- Purpose: holds the electronics in a sealed tube of 209 bore and carries up to 450 W from them to the tube's wall.
- Datum: inner face of the tube's end cap; 388 mm of free length from there.
- Units on both faces, three a side, each 130 x 95 with four M4 screws on 116 x 80. Those on the upper face are centred at 85, 195 and 305.
- A bent bracket on the cap holds the near end, by two M6 screws 25 either side of the middle, at 26.
- Two wedges of 2 degrees fill the gap between its long edges and the bore. M5 screws draw them in from the far end, 82 either side of the middle.
- Wires cross from face to face beside each pair of units, in snap bushings for a 12.7 hole and a panel of at most 3.2.
- It must be earthed through the bracket. Dry air inside.
- 60 a year.

Heat sets the thickness. Half of the 450 W flows to each edge, some 95 mm from the middle. It enters under the units, within 65 mm of the middle, so on average it travels about 62 mm. Spread along the 300 mm of the wedges, in 12 mm of 6061, it makes the middle about 23 K warmer than the edges; 6 mm would double that. The M5 threads in the far edge need the 12 mm too.

It is milled from plate, 203 wide and 349 long. From 66 mm on, the edges close in at 2 degrees, to match the wedges, so that pulling these in presses everything against the bore.

The units on the lower face sit 10 mm further along than those above. Without that, the M4 threads of both faces would share the same holes, and screws would meet in the middle.

Six wire holes lie 80 mm out, clear of the units. Each is sunk 9 mm deep, which leaves a 3 mm web for the bushing. The plate stays bare, since anodising would insulate it from the bracket.

The model, in CadQuery:

```python
"""Rack."""

import math
import cadquery as cq

RACK_T, RACK_W, RACK_FROM, RACK_TO = 12, 203, 17, 366  # a cold plate, left bare like its bracket, which earths it to the cap
WEDGE_FROM = 66
WEDGE_ANGLE = 2
WEDGE_BOLT_X = 82
WEDGE_THREAD = 14
RACK_BOLT_X = 25
RACK_BOLT_Y = 26
RACK_SLOTS, RACK_STAGGER, RACK_WAY_X, RACK_WAY_SINK_D = (85, 195, 305), 10, 80, 20
GROMMET_HOLE = 12.7
GROMMET_T = 3
MODULE_HOLES = (116, 80)
PITCH = {4: 0.7, 5: 0.8, 6: 1, 8: 1.25, 10: 1.5, 12: 1.75, 16: 2}
SIDES = (1, -1)  # of the middle line


def pairs(points):
    """Each point and its mirror image across the middle line."""
    return [(side * x, y) for x, y in points for side in SIDES]


def corners(w, l):
    return pairs([(w / 2, -l / 2), (w / 2, l / 2)])


RACK_BOLTS = pairs([(RACK_BOLT_X, RACK_BOLT_Y)])
WEDGE_BOLTS = pairs([(WEDGE_BOLT_X, 0)])
MODULE_BOLTS = corners(*MODULE_HOLES)
RACK_WAYS = pairs([(RACK_WAY_X, y + RACK_STAGGER / 2) for y in RACK_SLOTS])
RACK_HOLES = [
    (x, slot + stagger + y)
    for slot in RACK_SLOTS
    for stagger in (0, RACK_STAGGER)  # modules above and below the plate
    for x, y in MODULE_BOLTS
]


def blind_threads(body, places, d, depth):
    """Tapped to depth, and drilled three pitches further."""
    return (
        body.pushPoints(places).hole(d, depth)
        .pushPoints(places).hole(d - PITCH[d], depth + 3 * PITCH[d])
    )


def rack_edge(y):
    """A point on the rack's tapered edge."""
    return (RACK_W / 2 - (y - WEDGE_FROM) * math.tan(math.radians(WEDGE_ANGLE)), y)


half = [(RACK_W / 2, RACK_FROM), rack_edge(WEDGE_FROM), rack_edge(RACK_TO)]
rack = (
    cq.Workplane("XY")
    .polyline(half + [(-x, y) for x, y in half[::-1]])
    .close()
    .extrude(RACK_T)
    .edges("|Z")
    .edges("<Y or >Y")
    .fillet(3)
)
rack = (
    rack.faces(">Z")
    .workplane(origin=(0, 0, RACK_T))
    .pushPoints(RACK_WAYS)
    .cboreHole(GROMMET_HOLE, RACK_WAY_SINK_D, RACK_T - GROMMET_T)
    .pushPoints(RACK_BOLTS)
    .hole(6)
    .pushPoints(RACK_HOLES)
    .hole(4)
)
rack = blind_threads(
    rack.faces(">Y").workplane(origin=(0, RACK_TO, RACK_T / 2)), WEDGE_BOLTS, 5, WEDGE_THREAD
)

result = rack
```
